This piece joins the front half of an articulated site robot to its steering beam, and carries the front motor and a control head. Datum: the steering axis; x across, y backward. It rests on two level faces.
- Crossbar: y -110 to -90, with a slot for M4 nuts along its top and two seats for 8 mm dowels at x ±30.
- Beam: y -42 to -28, with M5 threads at (±29, -35).
- The motor's upright plate, 8 mm thick, stands on top at x 20.5. It has M4 threads at y -91 and -73, a 4 mm dowel hole at y -104 and a dowel slot at y -82.
- The gearbox's underside is 9.4 mm above the crossbar, over x ±16.5, y -118 to -60.
- The head's flat plate, 38 mm wide and centred on x 6, bears on the front end at y -125, with screws at x -5 and 17.
- Lifting the robot by its front bends the piece with 14 N m at the crossbar.
- Wet cement. Ten a year.

The gearbox leaves 9.4 mm of height, so the tongue is a flat plate of 8 mm 6061. It is cut by laser, then drilled and reamed in a jig from three sides. Wet cement eats bare aluminium, so the plate then gets about 0.1 mm of epoxy paint, with its holes, countersinks and threads plugged. The seats under the screw heads, and those against crossbar, beam, motor plate and head, are masked, since paint there would creep and let the screws go slack. These bare seats get a film of wet sealant at assembly, which the screws squeeze thin. Sealant also fills what stays open of the bare holes, over the sunk screws and at the dowels' ends.

Three M4 screws hold it to the crossbar. They are countersunk 1 mm below the surface, because the gearbox sits right above them. The motor plate's screws come from below and are countersunk too, since one lies over the crossbar. This plate is therefore fitted before the tongue goes on.

At the crossbar the tongue widens from 54 to 74 mm to hold the two 8 mm dowels. Across that row, countersinks and dowels leave about 25 mm of width. The 14 N m then give 14,000 / (25 x 8² / 6) = 53 MPa, a fraction of the alloy's yield. It widens again, to 72 mm, for the beam's screws.

The front end is narrower and lies off centre, under the head. Two M4 threads run into its edge at mid-thickness.

The part in CadQuery (millimetres):

```python
"""Tongue: aluminium 6061, epoxy painted after drilling, with holes and seats kept bare."""

import cadquery as cq

CLEAR = {3: 3.4, 4: 4.5, 5: 5.5, 8: 9}
PITCH = {3: 0.5, 4: 0.7, 5: 0.8, 8: 1.25}
CORE = {3: 2.5, 4: 3.3, 5: 4.2}
SINK = {3: 6.72, 4: 8.96}  # ISO 10642
RUN_OUT = 4  # pitches of drilled hole under a blind thread
PRESS = 0.02
WHEELBASE = 200
LOCATOR_D = 8
LOCATOR_X = 30
GEARBOX_T = 33
MOTOR_PLATE_T = 8
MOTOR_PLATE_FEET = (9, 27)
MOTOR_PLATE_DOWELS = (-4, 18)
SMALL_DOWEL = 4
TONGUE_T, TONGUE_W, TONGUE_HEAD, TONGUE_EAR = 8, 54, 72, 74
TONGUE_NUTS, TONGUE_SUNK = (-12, 0, 12), 1  # their screws lie so far under the face, and pass right through the nuts
BEAM_Y, BEAM_W = -35, 14  # the steering beam's bar, which the tongue is screwed to
TONGUE_SCREWS = [(-29, BEAM_Y), (29, BEAM_Y)]
HEAD_X = 6
HEAD_Y = -131
HEAD_W = 38
HEAD_T = 6
HEAD_FEET, HEAD_TAP = (-11, 11), 9

MOTOR_PLATE_X = GEARBOX_T / 2 + MOTOR_PLATE_T / 2
TONGUE_TOP_SINKS = [(x, -WHEELBASE / 2) for x in TONGUE_NUTS]
TONGUE_MOTOR_SINKS = [(MOTOR_PLATE_X, u - WHEELBASE / 2) for u in MOTOR_PLATE_FEET]
TONGUE_MOTOR_DOWELS = [(MOTOR_PLATE_X, u - WHEELBASE / 2) for u in MOTOR_PLATE_DOWELS]
TONGUE_LOCATORS = [(u * LOCATOR_X, -WHEELBASE / 2) for u in (-1, 1)]
TONGUE_HEAD_TAPS = [HEAD_X + u for u in HEAD_FEET]

half, head, ear, bar, back = TONGUE_W / 2, TONGUE_HEAD / 2, TONGUE_EAR / 2, -WHEELBASE / 2, BEAM_Y + BEAM_W / 2
side = [(ear, bar - 6), (ear, bar + 6), (half, bar + 16), (half, back - BEAM_W - 9), (head, back - BEAM_W), (head, back)]
outline = [
    (HEAD_X - HEAD_W / 2, HEAD_Y + HEAD_T),
    (half, HEAD_Y + HEAD_T),
    (half, bar - 16),
    *side,
    *[(-x, y) for x, y in side[::-1]],
    (HEAD_X - HEAD_W / 2, bar - 18),
]
tongue = cq.Workplane("XY").polyline(outline).close().extrude(TONGUE_T).edges("|Z").fillet(3)

# holes from the top
tongue = (
    tongue.copyWorkplane(cq.Workplane("XY", origin=(0, 0, TONGUE_T)))
    .pushPoints(TONGUE_SCREWS)
    .hole(CLEAR[5])
    .pushPoints(TONGUE_TOP_SINKS)
    .cskHole(CLEAR[4], SINK[4] + 2 * TONGUE_SUNK, 90)
    .pushPoints(TONGUE_LOCATORS)
    .hole(LOCATOR_D - PRESS)
    .pushPoints(TONGUE_MOTOR_DOWELS)
    .hole(SMALL_DOWEL - PRESS)
)

# motor plate screws, sunk from below
tongue = (
    tongue.copyWorkplane(cq.Workplane("YX"))
    .pushPoints([(y, x) for x, y in TONGUE_MOTOR_SINKS])
    .cskHole(CLEAR[4], SINK[4], 90)
)

# blind threads in the front edge
taps = [(x, TONGUE_T / 2) for x in TONGUE_HEAD_TAPS]
tongue = (
    tongue.copyWorkplane(cq.Workplane("XZ", origin=(0, HEAD_Y + HEAD_T, 0)))
    .pushPoints(taps)
    .hole(4, HEAD_TAP)
    .pushPoints(taps)
    .hole(CORE[4], HEAD_TAP + RUN_OUT * PITCH[4])
)

result = tongue
```
